A toothed belt drives the wrist of a robot arm. Design the pulley on the motor's shaft. The datum is the shaft's shoulder.

- The shaft is 24 mm across and 47 mm long. Its 8 mm wide key needs 3.3 mm of depth in the hub, and its tip has an M8 thread.
- The belt is HTD 8M, 640 mm long and 20 mm wide, and runs from 26 to 46 mm. The other pulley has 28 teeth and stands 212 mm away.
- A steel disc, 74 mm across, is screwed to the shaft's tip. It must clamp the pulley, and it guides the belt on that side.
- Peak torque is 35 N m in both directions, at up to 3,800 rpm.
- The belt room is dry and closed. The belt must slide on from the disc's side.
- 150 a year.

The belt's length settles the teeth: (640 − 2 × 212) / 8 = 27 on average, so 26 here against 28. The toothed part is 64.8 mm across. Peak belt pull is 35 / 0.0331 = 1,060 N.

I turn it from 7075 aluminium, which keeps the inertia on the fast shaft low, and mill the grooves from the open end. One flange, 72 mm across and 2.5 thick, guides the belt on the motor's side. The other end stays open for the belt and is closed by the disc.

The toothed face runs from 24.5 to 48 mm, which leaves the belt 1.5 and 2 mm at its sides. At 48 mm the pulley is 1 mm longer than the shaft, so the disc clamps it. Behind the flange the hub drops to 40 mm, and stays 40 mm across right down to the shaft's shoulder. The keyway is broached through. Its corners lie 15.8 mm from the axis, so a 32 mm end would keep only 0.2 mm of wall there, which the broach would tear. The 40 mm hub leaves 4.2 mm; the motor's face lies 3 mm further back and stays clear.

CAD program (FreeCAD, mm):

```python
"""Bend motor pulley."""

import math
import FreeCAD as App
import Part
from FreeCAD import Vector

X, Z = Vector(1, 0, 0), Vector(0, 0, 1)
LEAD_IN = 0.8
KEY = (8, 3.3)  # DIN 6885: width, depth in the hub
POCKET_Y = 118
BELT_PITCH = 8
PULLEY_END_Y = 174
PULLEY_FACE = 23.5
SHAFT_SHOULDER = 8


def polar(r, degrees):
    return r * math.cos(math.radians(degrees)), r * math.sin(math.radians(degrees))


GROOVE_R, GROOVE_DEPTH, GROOVE_FLARE, TOOTH_TIP_R, PULLEY_FLANGE_T = 2.65, 3.6, 9, 0.9, 2.5  # ISO 13050 H8M
MOTOR_PULLEY_L = PULLEY_END_Y - POCKET_Y - SHAFT_SHOULDER


def pulley_radius(teeth):
    return round(teeth * BELT_PITCH / math.pi / 2 - 0.686, 2)  # the HTD 8M pitch line lies 0.686 outside the pulley


def pulley_profile(teeth, bore_d, length):
    r, bore_r, flange = pulley_radius(teeth), bore_d / 2, length - PULLEY_FACE - PULLEY_FLANGE_T
    # the bend motor pulley's keyway has its corners 15.8 from the axis, so its hub keeps its full width down to the shoulder
    return [
        (bore_r, LEAD_IN), (bore_r + LEAD_IN, 0),
        (20 - LEAD_IN, 0), (20, LEAD_IN), (20, flange),
        (round(r) + 4, flange), (round(r) + 4, length - PULLEY_FACE),
        (r, length - PULLEY_FACE), (r, length),
        (bore_r + LEAD_IN, length), (bore_r, length - LEAD_IN),
    ]


def belt_groove(teeth):
    """The groove on +x, from one tooth's tip round its root to the next."""
    r = pulley_radius(teeth)
    root = Vector(r - GROOVE_DEPTH + GROOVE_R, 0, 0)
    along, across = Vector(*polar(1, GROOVE_FLARE), 0), Vector(*polar(1, GROOVE_FLARE + 90), 0)
    foot = root + across * (GROOVE_R + TOOTH_TIP_R)
    tip = foot + along * (math.sqrt((r - TOOTH_TIP_R) ** 2 - foot.dot(across) ** 2) - foot.dot(along))
    out = Vector(tip).normalize()
    middle = (out - across).normalize()
    upper = [tip + out * TOOTH_TIP_R, tip + middle * TOOTH_TIP_R, tip - across * TOOTH_TIP_R, root + across * GROOVE_R]
    lower = [Vector(p.x, -p.y, 0) for p in upper[::-1]]
    start, end = upper[0], lower[-1]
    edges = [
        Part.Arc(*upper[:3]).toShape(),
        Part.LineSegment(*upper[2:]).toShape(),
        Part.Arc(upper[3], root - X * GROOVE_R, lower[0]).toShape(),
        Part.LineSegment(*lower[:2]).toShape(),
        Part.Arc(*lower[1:]).toShape(),
    ]
    return Part.Wire(edges + Part.makePolygon([end, end + X, start + X, start]).Edges)


teeth, bore_d, length = 26, 24, MOTOR_PULLEY_L

points = [Vector(r, 0, z) for r, z in pulley_profile(teeth, bore_d, length)]
pulley = Part.Face(Part.makePolygon(points + points[:1])).revolve(Vector(0, 0, 0), Z, 360)

groove = Part.Face(belt_groove(teeth)).extrude(Z * PULLEY_FACE)
groove.translate(Z * (length - PULLEY_FACE))
grooves = [groove.rotated(Vector(0, 0, 0), Z, 360 * k / teeth) for k in range(teeth)]
pulley = pulley.cut(grooves)

width, depth = KEY
keyway = Part.makeBox(bore_d / 2 + depth, width, length, Vector(0, -width / 2, 0))

result = pulley.cut(keyway).removeSplitter()
Part.show(result)
```
